An optical encoder needs a part that carries its light source and its circuit board over the motor's rear bearing, and keeps dust off the code disc. Heights count from the bearing boss's face, angles from the cable side.

- Board: underside at 16.2, with a 14 mm hole in its middle, in which a 12 mm magnet on the hub's end turns. Three M2.5 screws at radius 20.5, at 30, 150 and 270°, run through it into the boss.
- Two 2.5 mm dowels at radius 20.5, at 190 and 310°, stand 18 mm out of the boss and locate the board.
- Glass disc: 33 mm diameter, from 13.2 to 14.2, turning at 3000 r/min.
- Its hub: 14.5 mm diameter up to 11.7; lowered in from behind. A set screw in it is tightened radially at 90°, height 5.2.
- Light source: can 4.7 mm across, from 6.7 to 12.2, at radius 14, 180°.
- Bearing screws' heads reach 4.1. They are 5.6 mm across, at radius 18.5, at 110, 230 and 350°, and hold a plate that reaches 1.7: 34 mm across, with a lobe 7.5 mm across round each screw.

The cover leaves 47.5 mm diameter. The brake nearby keeps it warm, up to about 80 °C. Make 20,000 a year.

Board height sets the gap between disc and detector, so the material must not creep or swell when warm and clamped. I mould it in PPS-GF40.

A 1.5 mm floor lies 9.2 mm above the boss, clear of the bearing screws. Its 16 mm bore leaves 0.75 mm round the hub, enough to run free yet narrow for dust. A ring 42 mm across rises from the floor to the board and closes the space round the disc, but for a gap of 1 mm round the magnet in the board's hole.

Three 6 mm columns run from boss to board with the screws inside, so the clamping force passes straight down. They keep 1 mm from the disc's edge. Below the floor the 90° side stays open for the set screw.

The dowels locate the board directly. The holder's sleeves have 0.25 mm of play on them, since the light needs no finer place. A nest with a 4.75 mm bore holds the can, whose tip stays 1 mm below the glass.

The model, in FreeCAD:

```python
"""Optics holder.

Z = 0 is the floor's underside, 9.2 above the boss's face; Z points to the board and X to the cable side.
A name that ends in _AT is a distance behind the motor's mounting face; the boss's face lies at 103.8.
"""

import math
import FreeCAD as App
import Part
from FreeCAD import Vector

CLEAR = {2: 2.4, 2.5: 2.7, 3: 3.4}
REAR_BEARING, REAR_BEARING_AT = (10, 30, 9), 95  # 6200: bore, outside, width
REAR_BEARING_TO, NIP = REAR_BEARING_AT + REAR_BEARING[2], 0.2  # the bearing's outer ring stands this far proud of the boss
BOSS_AT = REAR_BEARING_TO - NIP
POST_R = 20.5
POST_ANGLES = (30, 150, 270)
DOWEL_D = 2.5
DOWEL_ANGLES = (190, 310)
TRACK_R = 14
HOLDER_AT, HOLDER_D, HOLDER_ID, HOLDER_T, LEG_D, SLEEVE_OD, SLEEVE_PLAY = 113, 42, 16, 1.5, 6, 5, 0.25
EMITTER_D = 4.7
EMITTER_L = 5.5
EMITTER_AT = 110.5
BOARD_AT = 120

UP, DOWN = Vector(0, 0, 1), Vector(0, 0, -1)


def polar(radius, angle):
    return Vector(radius * math.cos(math.radians(angle)), radius * math.sin(math.radians(angle)), 0)


def circle_of(radius, angles):
    return [polar(radius, angle) for angle in angles]


def half_section(*points):
    """A face to revolve about Z, from (diameter, z) corners."""
    corners = [Vector(d / 2, 0, z) for d, z in points]
    return Part.Face(Part.makePolygon(corners + corners[:1]))


top, foot = BOARD_AT - HOLDER_AT, HOLDER_AT - BOSS_AT
nest_top, nest_foot = EMITTER_AT + EMITTER_L - 0.5 - HOLDER_AT, HOLDER_AT - EMITTER_AT
posts = circle_of(POST_R, POST_ANGLES)
solids, holes = [], []

# Floor and dust ring, with its seam inside a post
ring = half_section(
    (HOLDER_ID, 0), (HOLDER_D, 0), (HOLDER_D - 0.25, top), (HOLDER_D - 2.45, top), (HOLDER_D - 2.7, HOLDER_T), (HOLDER_ID + 0.1, HOLDER_T)
).revolve(Vector(0, 0, 0), UP, 360)
ring.rotate(Vector(0, 0, 0), UP, POST_ANGLES[0])

# Posts for the board, and legs; the posts' seams lie inside the ring's wall
for angle, post in zip(POST_ANGLES, posts):
    for direction, length, lean in ((UP, top, 1), (DOWN, foot, 1.5)):
        end_r = LEG_D / 2 - length * math.tan(math.radians(lean))
        cone = Part.makeCone(LEG_D / 2, end_r, length, post, direction)
        cone.rotate(post, UP, angle + 90)
        solids.append(cone)
    holes.append(Part.makeCone(CLEAR[2.5] / 2, CLEAR[2.5] / 2 + 0.1, top, post))
    holes.append(Part.makeCone(CLEAR[2.5] / 2, CLEAR[2.5] / 2 + 0.15, foot, post, DOWN))

# Sleeves that slide down the dowels, their seams inside the ring's wall too
bore = (DOWEL_D + SLEEVE_PLAY) / 2
for angle, dowel in zip(DOWEL_ANGLES, circle_of(POST_R, DOWEL_ANGLES)):
    sleeve = Part.makeCone(SLEEVE_OD / 2, SLEEVE_OD / 2 - 0.1, top, dowel)
    sleeve.rotate(dowel, UP, angle + 90)
    solids.append(sleeve)
    holes.append(Part.makeCone(bore, bore + 0.1, top, dowel))

# Nest for the emitter
nest = Vector(-TRACK_R, 0, -nest_foot)
solids.append(Part.makeCylinder(EMITTER_D / 2 + 1.2, nest_foot + nest_top, nest))
holes.append(Part.makeCylinder(EMITTER_D / 2 + 0.025, nest_foot + nest_top, nest))

result = ring.multiFuse(solids).removeSplitter().cut(holes).removeSplitter()
Part.show(result)
```
